- Top, sides and rear wall of a rack housing with a drawer in it. Datum: mid-width, front stop face y = 0, underside z = 0.
- Inside, two guides stand back to back 432 mm apart.
- The floor is a separate sheet. Its flanges are welded inside the sides, up to z = 9.45, and inside the rear wall, up to z = 13 between x = ±120.
- Rack ears: M4 screws through each side at y = 33 and 91. Right side z = 16.3 and 27.3, left side the reverse.
- The shut drawer's front plate has a top flange at z = 42.45 to 43.65, back to y = 8.3, 432 wide. The gap under it must be closed.
- The drawer's rear wall (y = 224, up to 37 high) passes out under the front of the top.
- Through the rear pass cable fittings 32 mm across at x = ±175, z = 20.5, an earth lead at x = -136.5, and drawer tails at x = ±198 to ±214.3, up to z = 8.4.
- Earth point: M4 nut at x = -90, z = 21.8, standing 2 mm inward. The lug's seat on the outer face is bare metal.
- Height limit 44.45 mm. Dry rooms. 4,000 a year, with variants.

One folded sheet does this job: 1 mm DC01, laser cut, bent on a brake, welded to its neighbours and powder coated, with the earth lug's seat masked. At 4,000 a year with variants, a press tool this large would not pay.

The sides stand 434 mm apart over their outer faces. The rear wall's outer face is at y = 230, which leaves 3 mm between the earth nut and the drawer's rear wall.

The top cannot run straight to the front, because the plate's flange lies there. It steps down 2.5 mm at 30 degrees into a lip 428 mm wide that reaches under the flange. The lip's underside is at 40.15, so the drawer's 37 mm rear wall still passes. A lip of 402 mm would end 15 mm short of each end of the flange, and there a hole 4.2 mm from front to back would stay open between flange and top. At 428 mm the lip leaves 2 mm to each side wall and ends 1 mm clear of the side bends. That clearance leaves a notch of 2 by 4.2 mm open at each corner. The side walls are cut down to 40.5 at the front for the same flange.

Each rear opening is 69 mm wide and 39 high for fittings and lead, with a 10 mm high extension outward for the tail. Side and rear flanges end 3 mm short of the corners, so their bends do not meet.

The part in FreeCAD (millimetres):

```python
"""Shell. Top, sides and rear wall of the housing, with the lip that the front plate shuts over."""

from math import radians, tan

import FreeCAD as App
import Part
from FreeCAD import Vector

HEIGHT = 43.65
MID = HEIGHT / 2
T = 1
BEND_R = 1
CORNER_R, CORNER_GAP = 2, 3  # corners that hands meet; flanges end this far from a box corner
M4_CLEAR = 4.5
CLINCH_HOLE = 5.4
WIDTH, DEPTH = 434, 230
MOUTH_Y = 0.5  # the side walls stand back from the stop face at y = 0, so that the front plate always shuts on that face
HALF = WIDTH / 2
TOP_Y, CHEEK_H = 12.5, 40.5  # top and sides are cut back for the front plate's flange
LIP_HALF, LIP_Y, LIP_STEP_Y = 214, 1, 11.8  # the lip ends 1 short of the side bends
LIP_DROP, LIP_ANGLE = 2.5, 30
LIP_FOOT_Y = LIP_STEP_Y - LIP_DROP / tan(radians(LIP_ANGLE))
OPENING_X, OPENING_Z, TAIL_GAP = (126, 195), 39, 10  # the rear wall is open to the cables and to the drawer's tails
EARTH_X = -90
EAR_SLOTS = [(33, 24, 64, 5.5), (91, 78, 118, -5.5)]
SIDES = (-1, 1)


def round_edges(shape, radius, midpoints):
    """Fillet the straight edges that have these midpoints."""
    edges = [
        min(shape.Edges, key=lambda edge: edge.CenterOfMass.distanceToPoint(point))
        for point in midpoints
    ]
    return shape.makeFillet(radius, edges)


# top and sides
length = DEPTH - CORNER_GAP - MOUTH_Y
middle_y = MOUTH_Y + length / 2
inside = Part.makeBox(WIDTH - 2 * T, length, HEIGHT - T, Vector(-HALF + T, MOUTH_Y, 0))
inside = round_edges(inside, BEND_R, [Vector(side * (HALF - T), middle_y, HEIGHT - T) for side in SIDES])
shell = Part.makeBox(WIDTH, length, HEIGHT, Vector(-HALF, MOUTH_Y, 0))
shell = round_edges(shell, BEND_R + T, [Vector(side * HALF, middle_y, HEIGHT) for side in SIDES])
shell = shell.cut(inside)
shell = shell.cut(Part.makeBox(WIDTH, TOP_Y, HEIGHT, Vector(-HALF, 0, CHEEK_H)))

# lip, stepped down from the top
miter = T / 2 * tan(radians(LIP_ANGLE / 2))
under, lip_under = HEIGHT - T, HEIGHT - T - LIP_DROP
foot_low, step_low = (LIP_FOOT_Y + miter, lip_under), (LIP_STEP_Y + miter, under)
foot_high, step_high = (LIP_FOOT_Y - miter, lip_under + T), (LIP_STEP_Y - miter, HEIGHT)
profile = [(LIP_Y, lip_under), foot_low, step_low, (DEPTH / 2, under),
           (DEPTH / 2, HEIGHT), step_high, foot_high, (LIP_Y, lip_under + T)]
outline = Part.makePolygon([Vector(-LIP_HALF, y, z) for y, z in profile + profile[:1]])
lip = Part.Face(outline).extrude(Vector(2 * LIP_HALF, 0, 0))
for (y, z), radius in [(foot_low, BEND_R + T), (foot_high, BEND_R), (step_low, BEND_R), (step_high, BEND_R + T)]:
    lip = round_edges(lip, radius, [Vector(0, y, z)])
lip = round_edges(lip, CORNER_R, [Vector(side * LIP_HALF, LIP_Y, lip_under + T / 2) for side in SIDES])

# rear wall, folded down from the top
rear_width = WIDTH - 2 * CORNER_GAP
rear_start = Vector(-rear_width / 2, DEPTH / 2, 0)
rear_inside = Part.makeBox(rear_width, DEPTH / 2 - T, HEIGHT - T, rear_start)
rear_inside = round_edges(rear_inside, BEND_R, [Vector(0, DEPTH - T, HEIGHT - T)])
rear = Part.makeBox(rear_width, DEPTH / 2, HEIGHT, rear_start)
rear = round_edges(rear, BEND_R + T, [Vector(0, DEPTH, HEIGHT)])
rear = rear.cut(rear_inside)
shell = shell.fuse(lip).fuse(rear).removeSplitter()

# openings and earth hole in the rear wall
opening_width = OPENING_X[1] - OPENING_X[0]
tail_half = HALF - OPENING_X[1]
for side in SIDES:
    opening_x = side * sum(OPENING_X) / 2
    opening = Part.makeBox(
        opening_width, T, 2 * OPENING_Z, Vector(opening_x - opening_width / 2, DEPTH - T, -OPENING_Z)
    )
    opening = round_edges(
        opening, CORNER_R, [Vector(side * x, DEPTH - T / 2, OPENING_Z) for x in OPENING_X]
    )
    tail = Part.makeBox(
        2 * tail_half, T, 2 * TAIL_GAP, Vector(side * OPENING_X[1] - tail_half, DEPTH - T, -TAIL_GAP)
    )
    shell = shell.cut(opening).cut(tail)
earth = Part.makeCylinder(CLINCH_HOLE / 2, T, Vector(EARTH_X, DEPTH - T, MID), Vector(0, 1, 0))
shell = shell.cut(earth)

# ear screws
for side in SIDES:
    for y, _, _, z in EAR_SLOTS:
        ear_screw = Part.makeCylinder(
            M4_CLEAR / 2, 2 * T, Vector(side * HALF - T, y, MID - side * z), Vector(1, 0, 0)
        )
        shell = shell.cut(ear_screw)

result = shell.removeSplitter()
Part.show(result)
```
